In a robot's shoulder drive, one lever turns this shaft, and two rockers on it pull the arm. It swings through about 110°, back and forth, all day.

From the middle plane, left negative:
- Bearings, bore 35: rollers at −74.5 to −88.5, balls at 74.5 to 88.5.
- Rocker hubs, bore 35, keyed, at 22 to 58 on each side; hardened washers 35 × 52 × 3.5 lie against their inner faces.
- Lever hub, bore 35, clamped and keyed, at −134.5 to −174.5. Its key is opposite the rockers'.
- Washers at both ends pull the hubs and bearings together.
- Worst load in normal work: 7 kN from a link at −164, with 500 N m of torque.
- With the brake released, a mechanic turns the shaft between the rockers, using a hand bar with a module 1.5 pinion.
- 150 a year; oily dust.

The lever overhangs its bearing by 82.5 mm, so the shaft is bent hardest there: 7 kN × 82.5 mm = 578 N m. On Ø35 that gives 137 MPa in bending and 59 MPa in torsion, together about 170 MPa. Even C45 would carry it, and no step weakens that section.

The weak spot is the outer end of the left rocker's key seat, at −56. The bending there is still 487 N m, or 116 MPa on Ø35. In fatigue the seat's end raises this about 2.4 times and the torsion about 1.5 times: together about 320 MPa if the load reverses fully, where C45 lasts only to about 240 MPa. A shaft of C45 could crack there. The steel is therefore 42CrMo4, quenched and tempered: the notch counts for more in it, about 390 MPa, but it lasts to about 400 MPa, and the arm's load reverses only in part.

The shaft is turned at one diameter, 34.98 mm, with a single collar between the washers. The collar is 37 mm long and locates both rockers. It also carries the mechanic's teeth: 26 of module 1.5, with a Ø42 tip and a Ø35.25 root. The hob therefore runs out just above the shaft.

Both rocker key seats are cut in one line, so the rockers stay parallel; the lever's is on the opposite side.

Each end stops 0.5 mm inside the parts it carries, so the washers, drawn in by M12 screws, clamp those parts and not the shaft. Against rust the shaft is blackened and oiled, which is enough in oily dust. It isn't nickel-plated: plating can take a third off what the steel lasts to in fatigue, and at the key seat 400 MPa against 390 leaves no room for that.

CAD program (CadQuery, mm):

```python
"""Rocker shaft, of 42CrMo4, quenched and tempered; blackened and oiled, not plated."""

import math
import cadquery as cq


def polar(radius, angle):
    return radius * math.cos(math.radians(angle)), radius * math.sin(math.radians(angle))


FIT = 0.02  # off a shaft or spigot that slides into a reamed or bored seat
LEAD = 0.5  # lead-in chamfer
PITCH = {3: 0.5, 4: 0.7, 5: 0.8, 6: 1, 8: 1.25, 10: 1.5, 12: 1.75, 16: 2}
TAP_DRILL = {3: 2.5, 4: 3.3, 5: 4.2, 6: 5, 8: 6.8, 10: 8.5, 12: 10.2, 16: 14}
KEYS = {12: (4, 4), 20: (6, 6), 25: (8, 7), 30: (8, 7), 35: (10, 8)}  # DIN 6885: width and height by shaft
B6007 = (35, 62, 14)
SLOT_HALF = 68.5
TOWER_T = 20
TOWER_OUT = SLOT_HALF + TOWER_T
ROCKER_IN = 22
ROCKER_OUT = 58
BARRING_MODULE, BARRING_TEETH, BEARING_WASHER = 1.5, 26, (35, 52, 3.5)  # teeth between the rockers, in which a pinion bar turns axis 2 by hand while its brake is released
COLLAR_HALF = ROCKER_IN - BEARING_WASHER[2]
WHEEL_IN = 92.5
WHEEL_T = 40
CRANK_T = 18
LEVER_T = 16
LEVER_HUB_L = 40
CRANK_OUT = WHEEL_IN + WHEEL_T + CRANK_T


def key_seat(shaft, z, length, side=1):
    width, height = KEYS[shaft]
    return (
        cq.Workplane("YZ", origin=(side * (shaft / 2 - 0.6 * height), 0, z))
        .slot2D(length, width, 90)
        .extrude(side * shaft / 2)
    )


def tapped(z, up, m, depth):
    """A blind tapped hole on the axis, from an end face at z that looks up (1) or down (-1)."""
    end = cq.Workplane("XY", origin=(0, 0, z))
    drilled = end.circle(TAP_DRILL[m] / 2).extrude(-up * (depth + 3 * PITCH[m]))
    return end.circle(m / 2).extrude(-up * depth).union(drilled)


def geared(module, teeth, tip):
    """The section that a hob of 20 degrees leaves inside the radius tip, with a tooth on +x."""
    pitch, base = module * teeth / 2, module * teeth / 2 * math.cos(math.radians(20))
    involute = lambda r: math.degrees(math.sqrt(max(r / base, 1) ** 2 - 1) - math.acos(min(base / r, 1)))
    flank = [(r, 90 / teeth + involute(pitch) - involute(r)) for r in (pitch - 1.25 * module, pitch, tip)]
    tooth = [*((r, -a) for r, a in flank), (tip, 0), *flank[::-1], (flank[0][0], 180 / teeth)]
    points = [polar(r, a + k * 360 / teeth) for k in range(teeth) for r, a in tooth]
    section = cq.Workplane("XY").moveTo(*points[0])
    for middle, end in zip(points[1::2], points[2::2] + points[:1]):
        section = section.threePointArc(middle, end)
    return section.close()


ROCKER_SHAFT_ENDS = (LEAD - (CRANK_OUT - LEVER_T + LEVER_HUB_L), TOWER_OUT - LEAD)
COLLAR_D = BARRING_MODULE * (BARRING_TEETH + 2)
LEVER_KEY_L, ROCKER_KEY_L = 36, 32
LEVER_KEY, ROCKER_KEYS = -(CRANK_OUT - LEVER_T + LEVER_HUB_L / 2), [s * (ROCKER_IN + ROCKER_OUT) / 2 for s in (-1, 1)]

collar = (
    cq.Workplane("XY")
    .circle(COLLAR_D / 2)
    .extrude(COLLAR_HALF, both=True)
    .faces("<Z or >Z")
    .edges()
    .chamfer(LEAD)
    .intersect(geared(BARRING_MODULE, BARRING_TEETH, COLLAR_D / 2 + LEAD).extrude(COLLAR_HALF, both=True))
)

shaft = (
    cq.Workplane("XY", origin=(0, 0, ROCKER_SHAFT_ENDS[0]))
    .circle((B6007[0] - FIT) / 2)
    .extrude(ROCKER_SHAFT_ENDS[1] - ROCKER_SHAFT_ENDS[0])
    .faces("<Z or >Z")
    .edges()
    .chamfer(LEAD)
    .union(collar)
    .cut(key_seat(B6007[0], LEVER_KEY, LEVER_KEY_L, -1))
)
for z in ROCKER_KEYS:
    shaft = shaft.cut(key_seat(B6007[0], z, ROCKER_KEY_L))
for end, z in zip((-1, 1), ROCKER_SHAFT_ENDS):
    shaft = shaft.cut(tapped(z, end, 12, 20))

result = shaft
```
